The crossbar of a clinic machine's floor base is an open steel tube under a sheet cover. This part closes each end. Heights are from the floor, widths from the beam's middle.

- The tube is 305 mm wide and spans heights 9 to 60 mm.
- The cover above it is 294 mm wide, with its top at 130 mm and its sides folded down to 101 mm.
- A solid steel post, 150 mm wide and 60 to 128 mm high, ends flush with the tube and backs the part.
- Two M6 threads face outward in the tube's mouth, at ±120 mm and 27 mm high.
- Hide all sheared and sawn edges, and leave nothing for a trouser leg or mop to catch.
- Withstand kicks and knocks from trolleys.
- Stay clear of the floor.
- 600 a year.

The part is a flat plate, so I laser-cut it from 12 mm 6061 aluminium, break its edges and coat it. Both screws sit low, at 27 mm, while the plate rises to 130 mm. A thick plate keeps that free upper part straight, and a kick only presses it against the post.

The outline follows what it hides, with a little over. It stands up to 8 mm proud of the tube at each side and proud of the cover's sides by 2 mm at the top and 7 mm at their lower edge, and its top is level with the cover. The lower edge is 5 mm off the floor, which covers the tube's underside at 9 mm and still clears uneven tiles. The side corners have a 40 mm radius and the top ones 6 mm, so nothing sharp meets a shin. The two M6 holes are countersunk, and the heads lie flush.

CAD program (FreeCAD, mm):

```python
"""End cap, drawn lying down: x runs across the beam from its middle, y up from the floor, z outward from the tube's end."""

import FreeCAD as App
import Part
from FreeCAD import Vector

Z = Vector(0, 0, 1)
BOTH = (-1, 1)
CLEAR = {3: 3.4, 4: 4.5, 5: 5.5, 6: 6.6, 8: 9, 10: 11, 12: 13.5}  # ISO 273 medium
BEAM_H = 51
BEAM_WALL = 8
FOOT_H = 9
BEAM_TOP = FOOT_H + BEAM_H
COVER_W = 294
COVER_TOP = 130
CAP_T = 12
CAP_LUG = 20
CAP_LUG_Y = 120


def hole(shape, points, way, d, depth):
    return shape.cut([Part.makeCylinder(d / 2, depth, Vector(*p), way) for p in points])


def lead_in(shape, points, way, d, size=0.5):
    """45 degree chamfers at the mouths of holes."""
    return shape.cut([Part.makeCone(d / 2 + size, d / 2 - 0.2, size + 0.2, Vector(*p), way) for p in points])


def countersunk(shape, points, way, d, depth):
    """Holes for ISO 10642 heads."""
    shape = hole(shape, points, way, CLEAR[d], depth)
    return lead_in(shape, points, way, CLEAR[d], (2.24 * d - CLEAR[d]) / 2)


def mirrored(half):
    """The corners of an outline that is symmetric about its v axis."""
    return half + [(-p[0], *p[1:]) for p in half[::-1]]


CAP_LUG_Z = FOOT_H + BEAM_WALL + CAP_LUG / 2


def beam_cap():
    points = mirrored([(154, 5, 5), (161, BEAM_TOP + 2, 40), (COVER_W / 2 + 2, COVER_TOP, 6)])
    corners = [Vector(x, y, 0) for x, y, r in points]
    cap = Part.Face(Part.makePolygon(corners + corners[:1])).extrude(Z * CAP_T)
    for x, y, r in points:
        middle = Vector(x, y, CAP_T / 2)
        cap = cap.makeFillet(r, [e for e in cap.Edges if e.CenterOfMass.distanceToPoint(middle) < 0.001])
    return cap


def make_end_cap():
    return countersunk(beam_cap(), [(s * CAP_LUG_Y, CAP_LUG_Z, CAP_T) for s in BOTH], -Z, 6, CAP_T)


result = make_end_cap()
Part.show(result)
```
